A stair climber's rubber track is driven by this wheel, one on each side. The belt is 52 mm wide and runs 4 to 56 mm from the wheel's inner end face. Its inner teeth have a pitch of 22.3 mm, are 6 mm high, 11 mm wide at the root and 7 mm at the tip, and the cords lie 2 mm above the land between them; 17 teeth give the speed. The 25 mm shaft ends 37.5 mm from the same face, with an 8 × 7 × 32 key and an M8 end bolt on a 36 mm washer; a 30 mm sleeve on the shaft bears on that face. A steel ring, 122 mm outside and 72 mm inside, guides the belt's outer edge and must come off for belt changes. Either wheel may have to carry the whole 113 N m, or 170 N m in a jam. Grit and water reach it. Yearly need: 800.

The belt's land lies on the tips of the wheel's teeth, so their radius sets the pitch. It is 58.3 mm, 2.05 mm inside the cord line, and must be the same across the whole width. Sand casting would need draft on the teeth; investment casting in A356-T6 leaves them parallel, and only the tips are milled, in one set-up with the bore.

The teeth are 12.5 mm wide at the root and 9.9 mm at the tip. The gaps between them are 7.2 mm wide where the tips of the belt's teeth lie and 11.6 mm at their roots. That leaves the belt's teeth 0.2 to 0.6 mm of side play, and 0.8 mm beneath them. Wheel teeth cast 0.2 mm too thick would pinch them, so the first castings must be measured there.

A 3.5 mm inner flange is cast on. Four M5 threads on an 88 mm circle take the outer ring. Inside, a 72 mm cup saves metal round a 46 mm hub. The hub is 38 mm long, so the washer clamps it and not the shaft.

At 113 N m the key presses with 9,040 / (24 × 3) = 126 MPa. At 170 N m it is 189 MPa, close to the alloy's yield, so that fit needs a test.

CAD program (CadQuery, mm):

```python
"""Sprocket."""

from math import cos, degrees, pi, radians, sin
import cadquery as cq

THREAD_PITCH = {3: 0.5, 4: 0.7, 5: 0.8, 6: 1.0, 8: 1.25, 10: 1.5, 12: 1.75}
TAP_DRILL = {3: 2.5, 4: 3.3, 5: 4.2, 6: 5.0, 8: 6.8, 10: 8.5, 12: 10.2}
LEAD_IN = 0.5


def polar(r, angle):
    return (r * cos(radians(angle)), r * sin(radians(angle)))


BELT_PITCH = 22.3
BELT_LAND = 2
TOOTH_H, TOOTH_ROOT, TOOTH_TIP = 6, 11, 7
SPROCKET_TEETH = 17
PITCH_R = SPROCKET_TEETH * BELT_PITCH / (2 * pi)
TIP_R = PITCH_R - BELT_LAND - TOOTH_H
KEY_SIZE = {14: (5, 5, 3, 2.3), 16: (5, 5, 3, 2.3), 25: (8, 7, 4, 3.3), 30: (8, 7, 4, 3.3)}  # DIN 6885: width, height, depth in shaft and hub
SPROCKET_W = 57
HUB_L = 38
CUP_D = 72
SPROCKET_HUB, SPROCKET_WEB = 46, 16
FLANGE_D = 122
CAST_FLANGE_T = 3.5
FLANGE_PCD = 88
SHAFT_D = 25
FLANGE_HOLES = [polar(FLANGE_PCD / 2, 45 + 90 * k) for k in range(4)]


def turned(*section):
    """A piece turned about z from its half section."""
    return cq.Workplane("XZ").polyline(section).close().revolve(360, (0, 0, 0), (0, 1, 0))


def drill_depth(size, depth):
    """How deep the full diameter of the tap drill goes for a blind thread."""
    return depth + 3 * THREAD_PITCH[size]


def tapped(size, depth):
    """A blind tapped hole from the origin down."""
    r, deep = TAP_DRILL[size] / 2, drill_depth(size, depth)
    return turned((0, -deep - 0.6 * r), (r, -deep), (r, -depth), (size / 2, -depth), (size / 2, 0), (0, 0))


def seat(d, depth):
    """A bore with a lead-in, from the origin up to depth."""
    return turned((0, 0), (d / 2 + LEAD_IN, 0), (d / 2, LEAD_IN), (d / 2, depth), (0, depth))


def cog(teeth, root, tip, root_w, tip_w, z, height):
    """A wheel with straight-flanked teeth."""
    step = 360 / teeth
    low, high = degrees(root_w / 2 / root), degrees(tip_w / 2 / tip)
    wheel = cq.Workplane("XY", origin=(0, 0, z)).moveTo(*polar(root, -low))
    for k in range(teeth):
        at = k * step
        wheel = (
            wheel.lineTo(*polar(tip, at - high))
            .threePointArc(polar(tip, at), polar(tip, at + high))
            .lineTo(*polar(root, at + low))
            .threePointArc(polar(root, at + step / 2), polar(root, at + step - low))
        )
    return wheel.close().extrude(height)


def hub_keyway(d, length):
    """A DIN 6885 keyway on the +x side of a bore that starts at z = 0."""
    width, _, _, depth = KEY_SIZE[d]
    return cq.Workplane("XY").box(d / 2 + depth, width, length, centered=(False, True, False))


SPROCKET_LAND = PITCH_R - BELT_LAND - 0.05  # the belt's land lies on the tips of the teeth, which sets the pitch


def sprocket_casting():
    """Its teeth are parallel."""
    root = TIP_R - 0.8
    step = lambda r: 2 * pi * r / SPROCKET_TEETH
    at_root = step(root) - TOOTH_TIP * root / PITCH_R - 0.6
    at_land = step(SPROCKET_LAND) - TOOTH_ROOT * SPROCKET_LAND / PITCH_R - 1
    teeth = cog(SPROCKET_TEETH, root, SPROCKET_LAND, at_root, at_land, CAST_FLANGE_T, SPROCKET_W - CAST_FLANGE_T)
    hub = SPROCKET_HUB / 2
    cup = turned(
        (0, SPROCKET_W), (0, HUB_L), (hub - 0.8, HUB_L), (hub, SPROCKET_WEB),
        (CUP_D / 2 - 1.5, SPROCKET_WEB), (CUP_D / 2, SPROCKET_W),
    ).edges("<Z").fillet(3)
    return cq.Workplane("XY").circle(FLANGE_D / 2).extrude(CAST_FLANGE_T).union(teeth).cut(cup)


sprocket = (
    sprocket_casting()
    .cut(seat(SHAFT_D + 0.02, HUB_L))
    .cut(hub_keyway(SHAFT_D, HUB_L))
)
for x, y in FLANGE_HOLES:
    sprocket = sprocket.cut(tapped(5, 12).translate((x, y, SPROCKET_W)))

result = sprocket
```
